- The lifting point of a 230 kg seabed instrument: the ship's crane hooks on at the crown.
- It stands on two steel foot plates, 84 x 36 mm, centred 250 mm apart, and is welded to them. Their top faces are the datum. Each has a 10 mm flood hole in its middle.
- 20 mm above the datum it passes a slot in the shell, 286 mm long and 36 mm wide, with round ends.
- A beacon's clamp needs straight, upright leg from 108 to 152 mm above the datum.
- Snatch load: 4,500 N at the crown, leaning 14° out of the hoop's plane.
- Goes to 6,000 m, so the pressure in any hollow must follow the sea's.
- 30 a year.

Tube, because it is stiff both ways and gives the crane's hook a round edge. The legs run straight for 152.5 mm, just past the clamp, and a half circle of 125 mm radius joins them. That puts the top at 290 mm.

The lean governs. It gives 1,080 N sideways, and each leg's foot sees 540 N x 290 mm. In 25 x 3 mm tube that is 153 MPa, plus 11 MPa of direct pull, against a yield of about 205 for 316. A 2 mm wall would reach about 218 MPa and bend. Bending in the hoop's own plane adds a little more, so every hoop should be proof-loaded.

25 mm tube leaves 5.5 mm all round in the shell's slot. Both ends stay open over the feet's flood holes, so water comes in and squeezes the air in the crown to the pressure outside. One piece of tube, bent in one plane, needs only a bending die.

CAD program (CadQuery, mm):

```python
"""Orange hoop."""

import cadquery as cq

O_HOOP_SPAN = 250
O_HOOP_TOP = 874
O_HOOP_TUBE = 25
O_HOOP_WALL = 3
FOOT_THICK = 8
ANCHOR_THICK = 20
BASE_THICK = 25
PLATE_THICK = 20
FRAME_GAP = 290
LEG_GAP = 201
BASE_TOP = ANCHOR_THICK + BASE_THICK
O_CRADLE_Z = BASE_TOP + LEG_GAP
O_TOP_Z = O_CRADLE_Z + PLATE_THICK + FRAME_GAP
O_HOOP_HEIGHT = O_HOOP_TOP - O_TOP_Z - PLATE_THICK - FOOT_THICK
span = O_HOOP_SPAN
height = O_HOOP_HEIGHT
d = O_HOOP_TUBE
wall = O_HOOP_WALL

radius, leg = span / 2, height - span / 2 - d / 2
path = (
    cq.Workplane("XZ")
    .moveTo(-radius, 0)
    .lineTo(-radius, leg)
    .threePointArc((0, leg + radius), (radius, leg))
    .lineTo(radius, 0)
)
tube = (
    cq.Workplane("XY")
    .center(-radius, 0)
    .circle(d / 2)
    .circle(d / 2 - wall)
    .sweep(path)
)

result = tube
```
